A dispensing needle dips into a small plastic funnel to be rinsed. A soft seal in the funnel's mouth must close round it, so that rinse liquid doesn't splash or creep up.

- Funnel mouth: 10 mm bore, 3 mm deep, down to a shoulder with a 6.6 mm opening.
- Needle: 1.0 mm across, straight down, up to 1.5 mm off centre.
- The needle must enter without catching and come out wiped.
- The seal stays in place as the needle rises, yet a user can replace it by hand.
- Water, methanol and acetonitrile at room temperature, almost no pressure.
- 1,000 a year, plus spares.

The seal has to stretch round a thin needle many times, so it's pressed in silicone, which is soft and copes with these solvents.

It is a disc 10.8 mm across and 3 mm high. In the 10 mm bore it's squeezed by 0.8 mm, or 7%, and that alone holds it against the needle's drag; fingers or tweezers can still pull it out.

The hole is moulded at 0.8 mm, but the squeeze in the bore closes so small a hole by about four times its own 7.4%, or 30%, to some 0.56 mm. A 1.0 mm needle thus opens it by nearly 80% and is wiped on its way out. The hole is only 1 mm long, which limits friction, though the squeeze about doubles the needle's drag. From there a cone opens to 6.8 mm at the top. It is wide enough to catch a needle 1.5 mm off centre, but rises only 2 mm over 3 mm of radius. The flat underside rests on the funnel's shoulder. Whether so flat a cone leads the needle in, and how the hole wears, are to be tested. If it proves too tight, a hole moulded at 1.1 mm would close to about 0.8 mm in the bore.

CAD program (CadQuery, mm):

```python
"""Funnel seal."""

import cadquery as cq

# points (radius, z), revolved about the z axis
seal = (
    cq.Workplane("XZ")
    .polyline([(0.4, 0), (5.4, 0), (5.4, 3), (3.4, 3), (0.4, 1)])
    .close()
    .revolve(360, (0, 0, 0), (0, 1, 0))
)

result = seal
```
